Users of a 3D printer want to see from across the room whether filament is being fed. A small indicator on the free rear end of the feed motor's shaft shows it.

- Motor back: 42.3 mm square and flat, but for a recess 9 mm across and 2 deep round the shaft; the 5 mm steel shaft ends flush with the back.
- A disc magnet, 5 mm across and 2 thick, sits on the shaft's end and is the only link to it.
- Speed: up to 315 turns a minute, in both directions, often only a few degrees at a time.
- It must stay inside the motor's outline and not rub on its back.
- If a finger or a cable catches it, it should slip or come off and do no harm.
- It must be easy to see against a black motor.
- 60,000 a year, at next to no cost.

Small movements show best far from the axis, so three arms reach out to a 17.5 mm radius, each with a broad tip. That stays inside the motor's 21 mm half-width. Three separate arms also show turning that a plain disc would hide.

The 8 mm hub has a pocket of 5.1 x 1.7 for the magnet, which is pushed home and glued in. It stands 0.3 mm proud, so that only the magnet touches the shaft and the hub clears the motor. In a pocket as deep as the magnet is thick it would end flush, and the hub could rub on the edge of the motor's recess once it sat more than 0.5 mm off centre. The arms start 3 mm up the hub and are 2 thick. If something catches them, the magnet slips on the steel.

Yellow PETG stands out against the motor. The piece is printed lying on its arms with the pocket upward, so it needs no support.

The model, in FreeCAD:

```python
"""Feed spinner."""

import FreeCAD as App
import Part
from FreeCAD import Vector


def make_feed_spinner():
    """Three arms on a magnet at the motor's rear shaft end show the feed turning."""
    hub = Part.makeCylinder(5, 2, Vector(0, 0, 3))
    arm = Part.makeBox(14, 4, 2, Vector(1, -2, 3))
    tip = Part.makeBox(4, 11, 2, Vector(13, -5.5, 3))
    tip = tip.makeFillet(1.5, [e for e in tip.Edges if e.BoundBox.ZLength > 1])
    boss = Part.makeCylinder(4, 3)

    solids = [boss]
    for angle in (0, 120, 240):
        for shape in (arm, tip):
            solids.append(shape.rotated(Vector(0, 0, 0), Vector(0, 0, 1), angle))
    part = hub.multiFuse(solids).removeSplitter()
    return part.cut(Part.makeCylinder(5.1 / 2, 1.7))  # the magnet, 2 thick, stands 0.3 proud


result = make_feed_spinner()
Part.show(result)
```
